- Stands round the hole in a fat tray through which a kebab machine's turning hub passes, and keeps fat on the tray out of the hub's bearings.
- Datum: the hub's vertical axis, at the tray's top surface.
- The tray is 1 mm stainless and falls towards the front by 0.05 mm per mm. Its hole is 63 mm across.
- A fixed neck and, above it, the hub fill a 50 mm circle. The gap between them lies 11 to 12 mm above the datum.
- To come off, the tray is first raised 5.5 mm and moved 6 mm sideways, with neck and hub still inside the collar.
- The skewer's foot, 60 mm across, starts 31 mm above the datum.
- Hot fat, daily washing; 200 a year.

Two numbers set the size. The tray's sideways move needs a bore of at least 50 + 2 × 6 = 62 mm. A 66 mm tube with a 1.5 mm wall would do, with a bore of 63 mm. But stainless tube isn't stocked in that size, and 200 collars take less than 4 m a year, too little for a special one. So the collar is stock tube of 70 × 2 mm. Its bore of 66 mm leaves 2 mm after the move, and the tray's 63 mm hole, which lies within it, leaves 0.5 mm.

The top must stand above the gap between neck and hub, or fat splashing on the tray could enter it directly. At 15 mm the collar rises 3 mm past the gap and still ends 16 mm below the skewer's foot.

Stainless 304 tube is bought and sawn, so nothing has to be rolled or turned. The lower end is sawn at 2.86°, the slope of the tray, so that the collar stands upright and meets the sheet all round for a tight weld. Its height runs from about 13.1 to 16.6 mm.

The model, in FreeCAD:

```python
"""Tray collar. The hub's axis is the z axis, the tray's top meets it at z = 153.1, and the front is at -y."""

import FreeCAD as App
import Part
from FreeCAD import Vector

TRAY_T = 1
REAR_TRAY_Y = (-72, 315)
REAR_TRAY_Z = 148.5
REAR_TRAY_FALL = 0.05
COLLAR_D, COLLAR_WALL = 70, 2  # stock tube
COLLAR_TOP = 168


def tray_floor(y):
    return REAR_TRAY_Z + (y - REAR_TRAY_Y[0]) * REAR_TRAY_FALL


height = COLLAR_TOP - REAR_TRAY_Z
base = Vector(0, 0, REAR_TRAY_Z)
collar = Part.makeCylinder(COLLAR_D / 2, height, base)
collar = collar.cut(Part.makeCylinder(COLLAR_D / 2 - COLLAR_WALL, height, base))

# the foot is cut to the slope of the tray
below = Part.Face(Part.makePolygon([
    Vector(-COLLAR_D, y, z)
    for y, z in (
        (-COLLAR_D, REAR_TRAY_Z - 10),
        (COLLAR_D, REAR_TRAY_Z - 10),
        (COLLAR_D, tray_floor(COLLAR_D) + TRAY_T + 0.01),
        (-COLLAR_D, tray_floor(-COLLAR_D) + TRAY_T + 0.01),
        (-COLLAR_D, REAR_TRAY_Z - 10),
    )
])).extrude(Vector(2 * COLLAR_D, 0, 0))
collar = collar.cut(below)

result = collar
Part.show(result)
```
